We need a seal between the connector plate and the rear of a robot's base, to keep dust and coolant mist out of the wiring box. The base has a machined face 154 mm high, 249 mm wide near its foot and 244 mm at its top. Take the middle of its opening as datum: the opening is 200 by 134 mm with 6 mm corners. The plate is 3 mm steel, 240 by 150 mm with 6 mm corners, centred on the same point. Six M6 screws hold it, at x ±111 with y at −62, 0 and +62, so the long edges have no screw between their ends. There is no pressure, and the plate comes off for service. 200 a year.

The hard place is the long edge: 222 mm between screws, under a 3 mm plate that can bow. A hard rubber sheet would push the plate away there, so I want something that seals at little pressure. Closed-cell foam does that and doesn't soak up coolant.

I take 2 mm sheet, to be squeezed to about 1.4 mm. The outline follows the plate and the window follows the box's opening, which leaves a band 8 mm wide along the top and bottom and 20 mm at the sides. The six holes are 6.6 mm, so the screws pass freely and also hold the gasket in place. At the sides 7.7 mm of foam remains between each hole and the opening. It is cut flat by laser, with no die to make or store.

CAD program (OpenSCAD, mm):

```openscad
/* Connector gasket. */

$fn = 96;
eps = 0.5;

GASKET = 2;
CLEARANCE = 6.6;  // M6
BOX_MOUTH = [200, 134];
CONNECTOR_PLATE = [240, 150];
CONNECTOR_PLATE_SCREWS = [222, 124];
CORNER_RADIUS = 6;

function corners(length, width) =
    [for (p = [[1, 1], [-1, 1], [-1, -1], [1, -1]]) [p.x * length / 2, p.y * width / 2]];

CONNECTOR_PLATE_POINTS = concat(
    corners(CONNECTOR_PLATE_SCREWS.x, CONNECTOR_PLATE_SCREWS.y),
    [for (x = [-1, 1]) [x * CONNECTOR_PLATE_SCREWS.x / 2, 0]]
);

// A rectangle with each corner rounded.
module outline(size, radius) {
    offset(r = radius)
        square([size.x - 2 * radius, size.y - 2 * radius], center = true);
}

module screw_holes(points, d) {
    for (p = points)
        translate([p.x, p.y, -eps])
            cylinder(d = d, h = GASKET + 2 * eps);
}

difference() {
    linear_extrude(GASKET)
        outline(CONNECTOR_PLATE, CORNER_RADIUS);

    translate([0, 0, -eps])
        linear_extrude(GASKET + 2 * eps)
            outline(BOX_MOUTH, CORNER_RADIUS);

    screw_holes(CONNECTOR_PLATE_POINTS, CLEARANCE);
}
```
